Turning this by hand sets the roller gap of a die cutting press, over a 50 mm stroke. It runs in a fixed M12 × 1.75 nut, 25 mm long, and its tip pushes a sliding block down from just under the nut, against up to 4 kN of cutting force. A 6 mm bar turns it; measured from the nut's top face at the least gap, a cover lies round it with its top 5 mm up and an opening 18.5 mm wide, and a bolt head 23 mm to one side reaches 23 mm up, both rising with the screw. At the least gap the screw itself must stop against the nut. Two go in each press, 300 a year.

A 25 mm nut and a 50 mm stroke need 75 mm below the head, so I make it 75.5 mm. The tip then still shows 0.5 mm under the nut at the widest gap. At the least gap the 16 mm head lands on the nut and ends the stroke.

It is turned from C45 bar, hardened for the wear at its tip and thread, and zinc plated. In the M12 core 4 kN gives about 52 MPa. The chamfered tip, 9 mm across, bears at 63 MPa.

A relief of 9.4 mm diameter, 4 mm long, lets the threading tool run out and the head seat flat. At the least gap it lies in the nut, leaving 21 mm engaged.

The head is 52 mm high, with a 6.2 mm cross hole 7 mm from its top. That carries the bar about 19 mm over the bolt head, and 16 mm passes the cover's opening.

The model, in CadQuery:

```python
"""Adjusting screw."""

import cadquery as cq

SCREW_D = 12
THREAD_L = 75.5
RELIEF_D = 9.4
RELIEF_L = 4
HEAD_D, HEAD_L, TOMMY_DROP, TOMMY_HOLE = 16, 52, 7, 6.2

head = (
    cq.Workplane("XY")
    .circle(HEAD_D / 2)
    .extrude(HEAD_L)
    .faces(">Z")
    .edges()
    .chamfer(1)
)
relief = cq.Workplane("XY").circle(RELIEF_D / 2).extrude(-RELIEF_L)
thread = (
    cq.Workplane("XY", origin=(0, 0, -THREAD_L))
    .circle(SCREW_D / 2)
    .extrude(THREAD_L - RELIEF_L)
    .faces("<Z")
    .edges()
    .chamfer(1.5)
)
tommy_hole = (
    cq.Workplane("YZ", origin=(0, 0, HEAD_L - TOMMY_DROP))
    .circle(TOMMY_HOLE / 2)
    .extrude(HEAD_D, both=True)
)

screw = head.union(relief).union(thread).cut(tommy_hole)

result = screw
```
